- The last gear of a robot vacuum's brush drive. It turns the brush roller, which the owner pulls off endways for cleaning.
- Axial datum: the roller-side end of the driving pinion; positive is away from the roller.
- Pinion: module 0.7, 12 teeth, shift +0.3, from 0 to 6.55 mm, centre distance 14.35 mm. The ratio is 29:12.
- A wheel 23.04 mm across is moulded onto the pinion, from 6.55 to 9.5. Its teeth pass 2.83 mm from this gear's axis.
- Sealed bearing, 8 x 12 x 3.5 mm, from -1.5 to 2.0, in a case boss 14.6 mm across that ends at 2.0.
- Second bearing, 4 x 9 x 4 mm, from 10.7 to 14.7.
- The roller's end face is at -4.8. It has a socket 6.35 mm square and 4 mm deep.
- 1,200 rpm; 0.06 N m running, 0.25 N m in a jam. Hair and dust on the roller's side.
- 60,000 a year.

Gear, both journals and the drive are one acetal moulding, so nothing can work loose between the teeth and the square. A bearing on each side of the teeth keeps the mesh square.

The sealed bearing's boss would collide with a plain gear. The wheel is therefore hollowed 15.3 mm across and 2.4 mm deep, and its teeth run round the boss. A shallow groove from the other side leaves a web 2 mm thick.

The journals are 8.04 and 4.04 mm, a light press in their bearings, and each has a shoulder.

The square is 6.2 mm across and 3.8 mm long, with 2 degrees of taper and rounded corners, so the roller slides on easily. A jam twists it with about 6 MPa. At the teeth it makes 250 / 10.15 = 25 N.

A 3.4 mm core hole keeps the thick end from sinking. The mould is fed through the end of the small journal.

The model, in CadQuery:

```python
"""Roller gear. It runs in a ball bearing on either side of its teeth."""

from math import acos, cos, degrees, pi, radians, sin, tan
import cadquery as cq

THIN = 1.5
DRAFT = 0.6
ARM_X = (120.2, 122, 127.5, 133.3)  # inner face, floor, split line, outer face
WHEEL_STAGES = ((0.5, 12, 34), (0.5, 12, 34), (0.6, 12, 37), (0.7, 12, 29))  # module, pinion, wheel
SHIFT = 0.3
BACKLASH = 0.16
HUB_BEARING = (8, 12, 3.5)  # sealed ball bearing MR128
CORE_X = (-69.5, 76)
CASE_X = (-78, -80, -90, -97.6)  # inner face, floor, split line, outer face
SQUARE = 6.2


def polar(r, angle):
    """The point at r from the origin, angle degrees from the first axis."""
    return r * cos(radians(angle)), r * sin(radians(angle))


def spun(*corners):
    """The profile (r, z) revolved about z."""
    return cq.Workplane("XZ").polyline(corners).close().revolve(360, (0, 0, 0), (0, 1, 0))


def gear_outline(module, teeth, shift):
    """Involute teeth of 20 degrees, the first on the x axis."""
    pitch, pressure = module * teeth / 2, radians(20)
    base, root, tip = pitch * cos(pressure), pitch + module * (shift - 1.25), pitch + module * (shift + 1)
    thickness = module * (pi / 2 + 2 * shift * tan(pressure) - BACKLASH / 2)

    def flank(r):
        angle = acos(min(base / r, 1))
        return r, degrees(thickness / (2 * pitch) + tan(pressure) - pressure - tan(angle) + angle)

    low, middle, high = flank(base), flank(base + 0.42 * (tip - base)), flank(tip)
    wire = cq.Workplane("XY").moveTo(*polar(root, -low[1]))
    for k in range(teeth):
        at = 360 * k / teeth
        if k:
            wire = wire.lineTo(*polar(root, at - low[1]))
        wire = (
            wire.lineTo(*polar(base, at - low[1]))
            .threePointArc(polar(middle[0], at - middle[1]), polar(tip, at - high[1]))
            .lineTo(*polar(tip, at + high[1]))
            .threePointArc(polar(middle[0], at + middle[1]), polar(base, at + low[1]))
            .lineTo(*polar(root, at + low[1]))
        )
    return wire.close()


GEAR_ROOM = (ARM_X[1] + 0.2, ARM_X[3] - THIN - 0.1)
GEAR_W = GEAR_ROOM[1] - GEAR_ROOM[0]
PLANES = (3, 6.3)  # where the three planes of mesh meet, from a gear's inner end

ROLLER_GEAR_X = CASE_X[1] - 0.2  # the roller's gears are built from here toward -x
HUB_BEARING_X = CASE_X[0] - 0.7  # this bearing lies against a lip of the case, and reaches into the gear
DRIVE_LENGTH = 5.9
SQUARE_DEPTH = 3.8

width, shoulder, nose = PLANES[1] - 0.2, GEAR_W + 1.2, ROLLER_GEAR_X - CORE_X[0] + DRIVE_LENGTH + 0.2
r, seat = HUB_BEARING[0] / 2, ROLLER_GEAR_X - HUB_BEARING_X + HUB_BEARING[2]

module, _, teeth = WHEEL_STAGES[3]
gear = gear_outline(module, teeth, -SHIFT).extrude(width)

# drafted groove around the hub, and the room for the bearing
floor = seat + 2.4
lean = (width - floor) * tan(radians(DRAFT))
gear = gear.cut(spun((2.5, width), (7, width), (7 - lean, floor), (2.5 + lean, floor)))
gear = gear.cut(cq.Workplane("XY").circle(15.3 / 2).extrude(seat + 0.4))

# journals
gear = gear.union(
    spun(
        (0, width),
        (2.5, width),
        (2.4, shoulder),
        (2.02, shoulder),
        (2.02, shoulder + 3.7),
        (1.7, shoulder + 4),
        (0, shoulder + 4),
    )
)
gear = gear.union(
    spun(
        (0, nose),
        (r - 0.1, nose),
        (r - 0.07, seat - HUB_BEARING[2] - 0.3),
        (r + 0.02, seat - HUB_BEARING[2]),
        (r + 0.02, seat),
        (r + 0.6, seat),
        (r + 0.6, seat + 1),
        (0, seat + 1),
    )
)

# square drive, with a drafted hole up its middle
square = cq.Sketch().rect(SQUARE, SQUARE).vertices().fillet(1.3).reset()
gear = gear.union(
    cq.Workplane("XY", origin=(0, 0, nose)).workplane(invert=True).placeSketch(square).extrude(SQUARE_DEPTH, taper=2)
)
end = nose - SQUARE_DEPTH
gear = gear.cut(spun((0, end), (1.7, end), (1.7 - (seat - end) * tan(radians(DRAFT)), seat), (0, seat)))

result = gear
```
